This cover closes one end of a robot's hull, under a deck that lets rain in. Millimetres: x from the robot's middle, y across, z up from the cover's seat.

- Hull rim: out to x 300 and y ±135, corners cut from (256, 135) to (300, 100).
- M5 threads: (150, ±123), (205, ±123), (280, ±60). They are rivet nuts, whose heads stand 1 mm above the rim and are the cover's seat. A 1.5 mm foam gasket on the rim is squeezed into that gap.
- Posts, 20 square with a groove 6 wide and 3.5 deep down each side, pass through at x 127 and 227, y ±76.
- A lead duct, 50 outside and 46 inside, stands at (177, 0). An M12 fitting goes at (192, −98).
- Toward the middle a removable hatch takes over. Its underside is flat at z 45 out to y ±133 and slopes down on both sides, to y ±165 near z 1. A 6 mm foam seal must stand upright at x 107, facing the middle, and touch that underside.

Make 400 a year.

The cover has to seal a flat rim and also carry an upright seal. One 2 mm sheet of 5052 does both: laser-cut, then folded once at x 107.

The upturned edge is 42 mm high and follows the hatch's section 3 mm below its underside, so only the foam touches the hatch. It spreads to about y ±158, wider than the plate. That widening starts 6 mm above the seat, which keeps it clear of the fold.

The plate follows the hull's rim. The post openings are 21 mm square; the 0.5 mm left on each side is filled with sealant, and so are the posts' grooves at the sheet, or rain would run down them into the hull. The duct's hole is 46 mm, equal to its bore, so the duct's whole wall stands on the sheet and can be welded all round. The M12 fitting gets a 12.2 mm hole and a nut, since 2 mm is too thin for a thread.

The part in build123d (millimetres):

```python
"""Bay cover."""

import math
from functools import cache
from build123d import *

CLEAR = {3: 3.4, 4: 4.5, 5: 5.5, 6: 6.6, 8: 9}
RIVET_HEAD = (10, 1)
GLAND_HOLE = 12.2
HULL_X, HULL_Y, HULL_CUT_X, HULL_CUT_Y, SKIN = 300, 135, 256, 100, 2
HULL_TOP = 343
FRAME_Y = HULL_Y - SKIN
TUBE = 20
RAIL_Y = FRAME_Y - TUBE / 2
POST_XS, POST_Y = (127, 227), 76
DECK_Z = 345
HATCH_Y = 168
HATCH_TOP_Y = 134
HATCH_TOP = 391
BAY_X = 109
BAY_SCREW_XS = (150, 205)
LIP_SCREW = (280, 60)
COLLAR_X = 177
COLLAR_D = 50
BAY_PORT_Y = -98
HATCH_SEAL = 3
RECEIVER_X = 192


def frame(origin, z=(0, 0, 1), x=None):
    """A place whose z axis points out of the face."""
    return Location(Plane(origin, x_dir=x, z_dir=z))


def on(points, z=0, down=False):
    return [frame((x, y, z), (0, 0, -1 if down else 1), (1, 0, 0)) for x, y in points]


def both_sides(points):
    """The half outline, and its mirror image about the y axis."""
    return [*points, *[(-p[0], *p[1:]) for p in reversed(points)]]


def outline(points):
    """A sketch through corners (x, y) or (x, y, radius)."""
    corners = [tuple(p[:2]) for p in points]
    if sum(a[0] * b[1] - a[1] * b[0] for a, b in zip(corners, corners[1:] + corners[:1])) < 0:
        corners.reverse()
    with BuildSketch() as sketch:
        Polygon(*corners, align=None)
        for x, y, radius in [p for p in points if len(p) > 2]:
            fillet(sketch.vertices().sort_by_distance((x, y, 0))[0], radius)
    return sketch.sketch


def bent(points, thickness, radius):
    """The section of a bent sheet: the points run along one face, and the metal lies to their left."""
    path = [Vector(*p) for p in points]
    left = [Vector(a.Y - b.Y, b.X - a.X).normalized() for a, b in zip(path, path[1:])]
    near, far = [points[0]], [tuple(path[0] + left[0] * thickness)[:2]]
    for corner, a, b in zip(path[1:], left, left[1:]):
        inner, turns_left = corner + (a + b) * (thickness / (1 + a.dot(b))), a.cross(b).Z > 0
        near.append((corner.X, corner.Y, radius + thickness * turns_left))
        far.append((inner.X, inner.Y, radius + thickness * (not turns_left)))
    return outline([*near, points[-1], tuple(path[-1] + left[-1] * thickness)[:2], *reversed(far)])


def drill(places, diameter, depth):
    with Locations(*places):
        Hole(diameter / 2, depth)


POSTS = [(x, s * POST_Y) for x in POST_XS for s in (-1, 1)]
BAY_SCREWS = [(x, s * y) for x, y in (*[(x, RAIL_Y) for x in BAY_SCREW_XS], LIP_SCREW) for s in (-1, 1)]
BAY_Z = HULL_TOP + RIVET_HEAD[1]  # the seat, on the rivet nuts' heads; this and the other heights above are from the ground, but the cover is drawn from its seat
BAY_PORT = (RECEIVER_X, BAY_PORT_Y)


def bay_outline(start):
    return outline([(start, -HULL_Y), (HULL_CUT_X, -HULL_Y, 5), (HULL_X, -HULL_CUT_Y, 5), (HULL_X, HULL_CUT_Y, 5), (HULL_CUT_X, HULL_Y, 5), (start, HULL_Y)])


def post_cuts(play):
    with BuildSketch() as cuts, Locations(*POSTS):
        Rectangle(TUBE + play, TUBE + play)
    return cuts.sketch


def hatch_underside(gap, z):
    """(y, z) of the line that lies this far under the hatch: at the height z on the slope, and at the knee."""
    lean = math.atan2(HATCH_Y - HATCH_TOP_Y, HATCH_TOP - DECK_Z)
    return [(HATCH_Y - (at - DECK_Z) * math.tan(lean) - (SKIN + gap) / math.cos(lean), at) for at in (z, HATCH_TOP - SKIN - gap)]


@cache
def make_bay_cover():
    """Closes one end of the hull under the deck. Its upturned edge follows the hatch and carries its end gasket, and sealant closes the gaps round the posts"""
    (foot, _), (knee, top) = hatch_underside(HATCH_SEAL, BAY_Z + 6)
    height = top - BAY_Z
    with BuildPart() as cover:
        extrude(Plane.XZ * bent([(BAY_X - SKIN, height), (BAY_X - SKIN, 0), (HULL_X, 0)], SKIN, SKIN), amount=HULL_Y, both=True)
        extrude(bay_outline(BAY_X - 2 * SKIN), amount=6, mode=Mode.INTERSECT)
        extrude(Plane.YZ.offset(BAY_X - SKIN) * outline(both_sides([(foot, 6, 1), (knee, height)])), amount=SKIN)
        extrude(post_cuts(1), amount=SKIN, mode=Mode.SUBTRACT)
        drill(on(BAY_SCREWS, SKIN), CLEAR[5], SKIN)
        drill(on([(COLLAR_X, 0)], SKIN), COLLAR_D - 2 * SKIN, SKIN)
        drill(on([BAY_PORT], SKIN), GLAND_HOLE, SKIN)  # for the M12 fitting
    return cover.part


result = make_bay_cover()
```
